A drone's upper and lower guard hoops fold together like jaws. This side plate carries one hoop's leg on its pivot, takes the servo's drive and passes the motion to the other hoop. Datum: pivot axis, x along the leg, seen from outside, hoop on its stop.

- Gears: module 1.25, 20°. The other hoop's gear has the size of 32 teeth, 40 mm away at 116° clockwise from x. With both hoops on their stops, one of its tooth gaps faces this pivot. A 16-tooth idler lies 30 mm away at 172.25° clockwise.
- The hoop turns 30° anticlockwise from its stop. Peak torque 5.5 N m.
- Clamp: M3 bolts at (10, ±14) and (30, ±14).
- Flanged bush, 8 mm outside, 3 mm long under its flange, fitted from outside.
- Stop post, 6 mm in diameter, at (6.5, -25.4), pressed with 262 N, 26° from y.
- 120 a year.

One sector can serve both meshes. Over the 30° of travel the other hoop's gear touches it from 116° to 146° and the idler from 172° to 202°. Twelve teeth of a 32-tooth gear, centred from 105° to 228.5°, cover both with teeth to spare at each end; the rest of a full gear would never mesh.

At the 20 mm pitch radius 5.5 N m is 275 N. On a 3 mm face that bends a tooth to about 275 / (3 x 1.25 x 0.36) = 200 MPa, which 7075-T6 stands and a softer alloy might not.

The blank is laser-cut, with a plain rim where the teeth go. The teeth are then milled, since a laser edge is too rough for a mesh with 0.08 mm taken off the tooth for backlash. The bush seat is reamed to 8 mm and chamfered on the outer face. A 7 mm flat heel, square to the push, meets the post, so a landing never loads the teeth.

The part in FreeCAD (millimetres):

```python
"""Drive cheek."""

import math
import FreeCAD as App
import Part
from FreeCAD import Vector

SIDES = (1, -1)
Z = Vector(0, 0, 1)
M3_FREE = 3.2
POST_D = 6
PIVOT_X, PIVOT_Z = 14, 20  # from the axis of the tube that carries the hinge
HOOP_ANGLE = 26
HOOP_CLAMP_PITCH = 28
HOOP_CLAMPS = (10, 30)
CHEEK_T, CHEEK_LOBE, CHEEK_EAR = 3, 7.5, 3.6
BUSH_D = 8
BUSH_WALL = 1
STOP_POST, HEEL_W = (31, 0), 7
MODULE = 1.25
SECTOR_TEETH = 32
BACKLASH = 0.08
SECTOR_STEP = 360 / SECTOR_TEETH
DRIVE_TEETH = [k * SECTOR_STEP for k in range(-1, 11)]  # degrees inward from the line of the pivots
SECTOR_FOOT = 18.95  # radius at which a flank runs into its round root


def polar(r, degrees):
    return Vector(r * math.cos(math.radians(degrees)), r * math.sin(math.radians(degrees)), 0)


def plate(wire):
    """The outline as a plate of the cheek's thickness, centred on z = 0."""
    return Part.Face(wire).translated(Z * (-CHEEK_T / 2)).extrude(Z * CHEEK_T)


def disc(x, y, r):
    """A round plate of the cheek's thickness, centred on z = 0."""
    return Part.makeCylinder(r, CHEEK_T, Vector(x, y, -CHEEK_T / 2))


def tooth_half(teeth, r):
    """Half the angle that an involute tooth takes at radius r."""
    pitch_r, pressure = MODULE * teeth / 2, math.radians(20)
    roll = math.acos(min(pitch_r * math.cos(pressure) / r, 1))
    return math.degrees((math.pi * MODULE / 2 - BACKLASH) / 2 / pitch_r + math.tan(pressure) - pressure - math.tan(roll) + roll)


def flank(teeth, middle, foot, side):
    """Three points on one flank of a tooth, from foot to tip."""
    tip = MODULE * (teeth / 2 + 1)
    return [polar(r, middle + side * tooth_half(teeth, r)) for r in (foot, foot + 0.4 * (tip - foot), tip)]


CHEEK_BOLTS = [(t, k * HOOP_CLAMP_PITCH / 2) for t in HOOP_CLAMPS for k in SIDES]
SECTOR_ZERO = -90 - HOOP_ANGLE  # the line of the pivots, on a cheek


def on_cheek(x, y):
    """A point of the hinge, on the cheek of a hoop that stands on its stop."""
    return App.Rotation(Z, -HOOP_ANGLE).multVec(Vector(x - PIVOT_X, y - PIVOT_Z, 0))


def sector_wire(teeth):
    """The outline of the gear sector, with its teeth."""
    middles = sorted(SECTOR_ZERO - a for a in teeth)
    half, root = tooth_half(SECTOR_TEETH, SECTOR_FOOT), MODULE * (SECTOR_TEETH / 2 - 1.25)
    first, last = middles[0] - half, middles[-1] + half
    curves = []
    for a in middles:
        rise = flank(SECTOR_TEETH, a, SECTOR_FOOT, -1)
        fall = flank(SECTOR_TEETH, a, SECTOR_FOOT, 1)
        curves.append(Part.Arc(*rise))
        curves.append(Part.Arc(rise[2], polar(MODULE * (SECTOR_TEETH / 2 + 1), a), fall[2]))
        curves.append(Part.Arc(*fall[::-1]))
        if a != middles[-1]:
            curves.append(Part.Arc(polar(SECTOR_FOOT, a + half),
                                   polar(root - 0.1, a + SECTOR_STEP / 2),
                                   polar(SECTOR_FOOT, a + SECTOR_STEP - half)))
    curves.append(Part.LineSegment(polar(SECTOR_FOOT, last), Vector(0, 0, 0)))
    curves.append(Part.LineSegment(Vector(0, 0, 0), polar(SECTOR_FOOT, first)))
    return Part.Wire([c.toShape() for c in curves])


near, far = HOOP_CLAMPS
side = HOOP_CLAMP_PITCH / 2
heel = [on_cheek(STOP_POST[0] + k * HEEL_W / 2, POST_D / 2) for k in (-1, 1)]
corners = [
    Vector(0, CHEEK_LOBE, 0),
    Vector(0, -CHEEK_LOBE, 0),
    Vector(near - 3, -side - 2, 0),
    *heel,
    Vector(far + 2, -side - 2, 0),
    Vector(far + 2, side, 0),
    Vector(near - 3, side, 0),
]

part = plate(Part.makePolygon(corners + corners[:1]))
part = part.multiFuse(
    [disc(0, 0, CHEEK_LOBE), plate(sector_wire(DRIVE_TEETH))]
    + [disc(x, y, CHEEK_EAR) for x, y in CHEEK_BOLTS]
).removeSplitter()

for x, y in CHEEK_BOLTS:
    part = part.cut(disc(x, y, M3_FREE / 2))
part = part.cut(disc(0, 0, BUSH_D / 2))

# The lead-in of the bore
part = part.cut(Part.makeCone(BUSH_D / 2 + BUSH_WALL, BUSH_D / 2, BUSH_WALL, Vector(0, 0, CHEEK_T / 2), -Z))

result = part.removeSplitter()
Part.show(result)
```
